When no plug is in, a hinged lid closes each 63 A socket of a portable power distribution board. We need the seal between lid and socket, 4,000 a year.
- The socket's round mouth ends in a flat land, from 84.6 to 86.6 mm in diameter.
- With the lid locked, its flat underside lies 1.7 mm above this land. It is flat from 61 to 89.6 mm in diameter, concentric with the mouth.
- Inside the land, the face of the contact insert lies 0.5 mm below the mouth.
- A bayonet ring pulls the lid shut by hand, so the seal must be soft.
- The seal stays on the lid when this swings open by 100°, and must not peel off when wiped or caught by a plug.
- It must hold out water 0.73 m deep, about 7 kPa, and stand mud, sun and -20 to +40 °C.

A flat ring of closed-cell EPDM foam does this job: soft enough for a lid locked by hand, watertight, and resistant to weather. Its shape needs no mould, so it is cut from sheet on a steel-rule die.

- **Thickness:** 2.5 mm, squeezed to 1.7 mm at the land. That is 0.8 / 2.5 = 32%.
- **Outside diameter:** 89 mm. It stays within the lid's 89.6 mm flat and reaches 1.2 mm past the land, which covers small errors in centring.
- **Inside diameter:** 75 mm, which makes the ring 7 mm wide. The land needs only 1 mm of this. The full width gives the adhesive π/4 × (89² - 75²) = 1,800 mm² to hold the ring on the lid.

Over the contact insert the gap is 0.5 mm larger, 2.2 mm, so the foam is squeezed by only 0.3 / 2.5 = 12% there.

CAD program (build123d, mm):

```python
"""Lid seal 63A 5P."""

from dataclasses import dataclass
from math import cos, radians, sin
from build123d import *

SEAL_T, SEAL_SEAT = 2.5, 1.7  # the foam's thickness, free and squeezed between lid and land
CARRIER_SUNK = 0.5
PILOT_WELL = (7, 32)  # room for the 6 mm pilot pin of a 63 A plug (IEC 60309-2)
SHROUD_PLAY = 0.4
INSERT_PLAY = 0.8
LID_T = 2.5
LID_SEAL_W = 7
HINGE_OUT = 8.5
HINGE_BACK = 22


@dataclass(frozen=True)
class Contact:
    """Sizes that go with a rated current."""
    amps: int
    pin: float
    length: float
    terminal: float
    collar: float
    bore: float
    tail: float
    screw: int
    screw_l: int
    screws_at: tuple
    section: float

    @property
    def bore_l(self):
        return self.screws_at[-1] + self.screw / 2 + 5

    def pin_d(self, earth):
        return self.pin + 2 * earth


@dataclass(frozen=True)
class Connector:
    """One size of outlet or inlet; shroud, pin circle and key to IEC 60309-2."""
    contact: Contact
    poles: int
    shroud: float
    shroud_in: float
    circle: float
    flange: tuple
    holes: tuple
    screw: int
    barrel: float
    mouth: float
    boss: float
    cutout: float
    post: float = 7
    post_at: float = 0
    turn: float = 26
    pilot_well: bool = False

    @property
    def name(self):
        return f"{self.contact.amps}A {self.poles}P"

    @property
    def angles(self):
        """Earth at six o'clock, then the phases and neutral, clockwise."""
        return [-90 - k * 360 / self.poles for k in range(self.poles)]

    @property
    def pins(self):
        return [polar(self.circle / 2, a) for a in self.angles]

    @property
    def posts(self):
        """Screws that close the connector: one between each two contacts, or one in the middle."""
        return [polar(self.post_at, a + 180) for a in self.angles] if self.post_at else [(0, 0)]

    @property
    def fixings(self):
        return [(i * self.holes[0] / 2, j * self.holes[1] / 2) for i in (-1, 1) for j in (-1, 1)]

    @property
    def hinge(self):
        return self.barrel + HINGE_OUT, self.mouth - HINGE_BACK

    @property
    def face(self):
        return self.mouth - CARRIER_SUNK

    @property
    def screw_seat(self):
        """The carrier's screws lie flush in its face, or in the floor of the pilot pin's well."""
        return self.face - PILOT_WELL[1] * self.pilot_well

    @property
    def groove(self):
        """Inner and outer radius of the groove for the plug's shroud, at its floor."""
        return self.shroud_in / 2 - INSERT_PLAY, self.shroud / 2 + SHROUD_PLAY

    @property
    def plate(self):
        """Underside and top of the shut lid's plate."""
        return self.mouth + SEAL_SEAT, self.mouth + SEAL_SEAT + LID_T


A63 = Contact(63, pin=8, length=67, terminal=14, collar=16, bore=7, tail=32, screw=6, screw_l=6, screws_at=(6, 14), section=16)
CEE63 = Connector(A63, 5, 69.5, 61.5, 36.5, flange=(104, 107), holes=(77, 85), screw=5, barrel=44.5, mouth=75.5, boss=66, cutout=68, post=8, pilot_well=True)


def polar(r, angle):
    return r * cos(radians(angle)), r * sin(radians(angle))


def washer(bore, outside, thick):
    with BuildPart() as part:
        with BuildSketch():
            Circle(outside / 2)
            Circle(bore / 2, mode=Mode.SUBTRACT)
        extrude(amount=thick)
    return part.part


c = CEE63

result = washer(2 * (c.barrel - LID_SEAL_W), 2 * c.barrel, SEAL_T)
```
